Please design the pin that locks a welding positioner's tilting head to its frame. Distances run from the outer face of the frame's side plate.

Going inward, the side plate occupies 0 to 5 mm and the head's cheek 6.5 to 11.5 mm. Both have reamed 8 mm holes; the side plate's is countersunk to 9.2 mm at the outer face. The head pushes across the pin with 4 kN.

Going outward, a housing has a 14 mm bore to 26 mm, then an end wall with an 8 mm eye to 30 mm. A spring, 13 mm outside and 10.6 inside, pushes the pin home from that wall and needs 22 mm of length. The knob's underside is at 30.5 mm; it has an 8 mm socket, 4 mm deep, then an M6 thread to 50 mm.

An 8 mm pull must free the cheek and end on the housing. Yearly need: 200, for dusty welding shops.

The nose sees 4 kN across a 1.5 mm gap. At 7.96 mm diameter that is 80 MPa of shear, and at most 263 MPa of bending if the force acts at the middle of each plate. Heat-treated 42CrMo4 carries this. The pin is turned, then its nose is induction hardened and ground, since it slides through two reamed holes with only 0.04 mm of play.

The nose is 12.5 mm long, so its 0.8 mm chamfer ends beyond the cheek. Pulled 8 mm, it still sits in the side plate and stands 2 mm clear of the cheek. Its 0.5 mm root radius lies in the countersink.

A 13.8 × 4 mm collar stops on the plate and seats the spring. The 9.8 mm guide fits inside the coils and ends at 18 mm, so it meets the housing after 8 mm. The 7.9 mm stem reaches 4 mm into the knob's socket, which keeps knocks off the M6 thread.

CAD program (CadQuery, mm):

```python
"""Index pin."""

import cadquery as cq

PIN_D = 8
PIN_NOSE = 12.5
PIN_TRAVEL = 8
PIN_PLAY = 0.04  # off the pin, in the holes of side plate and cheek, which are reamed through one jig plate: the locked head has 0.13 degrees of play
PIN_ROOT_R = 0.5
PIN_COLLAR_D, PIN_COLLAR_L, PIN_GUIDE_D, PIN_STEM_D = 13.8, 4, 9.8, 7.9
PIN_THREAD, PIN_THREAD_L, PIN_RELIEF_D, PIN_RELIEF_L = 6, 14, 4.4, 2
HOUSING_DEPTH = 26
KNOB_Z = 30.5
KNOB_SOCKET_L = 4
PIN_SHOULDER = KNOB_Z + KNOB_SOCKET_L
LEAD_IN = 0.5

nose, collar, guide, stem, c = (PIN_D - PIN_PLAY) / 2, PIN_COLLAR_D / 2, PIN_GUIDE_D / 2, PIN_STEM_D / 2, LEAD_IN
stop, end, relief, thread = HOUSING_DEPTH - PIN_TRAVEL, PIN_SHOULDER + PIN_THREAD_L, PIN_RELIEF_D / 2, PIN_THREAD / 2

pin = (
    cq.Workplane("XZ")
    .moveTo(0, -PIN_NOSE)
    .lineTo(nose - 0.8, -PIN_NOSE)
    .lineTo(nose, 0.8 - PIN_NOSE)
    .lineTo(nose, -PIN_ROOT_R)
    .tangentArcPoint((PIN_ROOT_R, PIN_ROOT_R))
    .lineTo(collar, 0)
    .lineTo(collar, PIN_COLLAR_L)
    .lineTo(guide + PIN_ROOT_R, PIN_COLLAR_L)
    .tangentArcPoint((-PIN_ROOT_R, PIN_ROOT_R))
    .lineTo(guide, stop)
    .lineTo(stem, stop)
    .lineTo(stem, PIN_SHOULDER)
    .lineTo(relief, PIN_SHOULDER)
    .lineTo(relief, PIN_SHOULDER + PIN_RELIEF_L)
    .lineTo(thread, PIN_SHOULDER + PIN_RELIEF_L)
    .lineTo(thread, end - c)
    .lineTo(thread - c, end)
    .lineTo(0, end)
    .close()
    .revolve(360, (0, 0, 0), (0, 1, 0))
)

result = pin
```
